- Trailer wheel for a toy car; a child slips it on and off by hand.
- Datum: the outer face of the flange it rests on, 21 mm across, with z pointing outward.
- Peg: an octagon 9 mm over the flats at z = 0, 10.5 mm long, tapering 0.6 degrees a side. It turns with the wheel. A push-on cap with an 18 mm flange holds the wheel and needs at least 6 mm of peg.
- Tyre: soft elastomer, 71 mm outside and 14 mm wide, its middle at z = 2. Its bore is 66 mm when relaxed, with a groove 0.5 mm deep round the middle. It should be stretched by about 2% and must not walk off.
- Load: 10 N sideways on the tread.
- Should be light and look like a wheel; 40,000 a year.

A rim of 67.5 mm stretches the 66 mm tyre by just over 2%, and a ridge 0.5 mm high fills its groove so that it cannot creep off sideways. The mould parts on that ridge, which hides the parting line under the tyre.

Rim and hub are joined by a plain web 1.4 mm thick. A sideways 10 N at 35.5 mm radius makes 355 N mm; spread round the 13 mm hub that is 355 / 41 = 8.7 N mm per mm, or about 27 MPa in the web. ABS stands roughly 40, so there is some room to open four hexagons and four rounded triangles in the web; a side push is still to be tested. All lie outside the flange, where the bending is less. A 1.5 mm fillet eases the web into the rim.

The hub is 4 mm long and leaves 6.5 mm of peg for the cap. Its octagon is 0.1 mm larger than the peg and follows its taper: loose enough to slip on, yet keyed.

CAD program (CadQuery, mm):

```python
"""Large wheel."""

from math import cos, radians, tan
import cadquery as cq

LEAD = 0.4  # lead-in chamfers
DRAFT = 1
RIB_DRAFT = 0.6  # of the tyre's seat, and of the hub's octagon, which follows the peg
PEG_PLAY = 0.1
LARGE_RIM = 67.5
LARGE_WIDTH = 14
LARGE_RIM_WALL = 1.5
WEB = 1.4
RIDGE = 0.5
LARGE_MIDDLE = 2
WHEEL_PEG = 9
WHEEL_HUB = 13
WHEEL_HUB_LENGTH = 4
HEXAGON_RADIUS, HEXAGON = 15.5, 9.4  # windows of the large wheel
TRIANGLE_APEX, TRIANGLE_BASE, TRIANGLE_WIDTH = 12.5, 25.5, 15
SLOPE, TAPER = tan(radians(DRAFT)), tan(radians(RIB_DRAFT))


def octagon(flats):
    return cq.Workplane("XY").transformed(rotate=(0, 0, 22.5)).polygon(8, flats / cos(radians(22.5)))


def rim_seat(radius, middle, width):
    """The tyre's seat with its ridge, as (radius, z) from one edge to the other."""
    edge = -TAPER * width / 2
    return [(radius + up, middle + z) for up, z in ((edge, -width / 2), (0, -1.5), (RIDGE - 0.1, -1), (RIDGE, 0), (RIDGE - 0.1, 1),
                                                    (0, 1.5), (edge, width / 2))]


def wheel(rim, wall, width, middle):
    """A rim, a web and a hub that slips on the octagonal peg; the cap keeps it there."""
    inner, lean = rim / 2 - wall, SLOPE * width
    flats, depth = WHEEL_PEG + PEG_PLAY, WHEEL_HUB_LENGTH
    body = (
        cq.Workplane("XZ")
        .polyline([(0, 0), (inner - lean, 0), (inner, middle - width / 2), *rim_seat(rim / 2, middle, width), (inner, middle + width / 2),
                   (inner - lean, WEB), (WHEEL_HUB / 2, WEB), (WHEEL_HUB / 2, WHEEL_HUB_LENGTH), (0, WHEEL_HUB_LENGTH)])
        .close()
        .revolve(360, (0, 0), (0, 1))
    )
    socket = octagon(flats).extrude(depth, taper=RIB_DRAFT)
    mouth = octagon(flats + 2 * LEAD).extrude(2 * LEAD, taper=45)
    far_end = (
        octagon(flats + 2 * (LEAD - TAPER * depth))
        .extrude(2 * LEAD, taper=45)
        .rotate((0, 0, 0), (1, 0, 0), 180)
        .translate((0, 0, depth))
    )
    return body.cut(socket).cut(mouth).cut(far_end)


root = LARGE_RIM / 2 - LARGE_RIM_WALL - SLOPE * LARGE_WIDTH
part = (
    wheel(LARGE_RIM, LARGE_RIM_WALL, LARGE_WIDTH, LARGE_MIDDLE)
    .edges("%CIRCLE")
    .filter(lambda edge: abs(edge.radius() - root) < 0.01)
    .fillet(1.5)
)

hexagon = (
    cq.Workplane("XY", origin=(HEXAGON_RADIUS, 0, 0))
    .transformed(rotate=(0, 0, 30))
    .polygon(6, HEXAGON)
    .extrude(WEB)
)
triangle = (
    cq.Workplane("XY")
    .polyline([(TRIANGLE_APEX, 0), (TRIANGLE_BASE, -TRIANGLE_WIDTH / 2), (TRIANGLE_BASE, TRIANGLE_WIDTH / 2)])
    .close()
    .extrude(WEB)
    .edges("|Z")
    .fillet(1.2)
)
for angle in (0, 90, 180, 270):
    part = part.cut(hexagon.rotate((0, 0, 0), (0, 0, 1), angle))
    part = part.cut(triangle.rotate((0, 0, 0), (0, 0, 1), angle + 45))

result = part
```
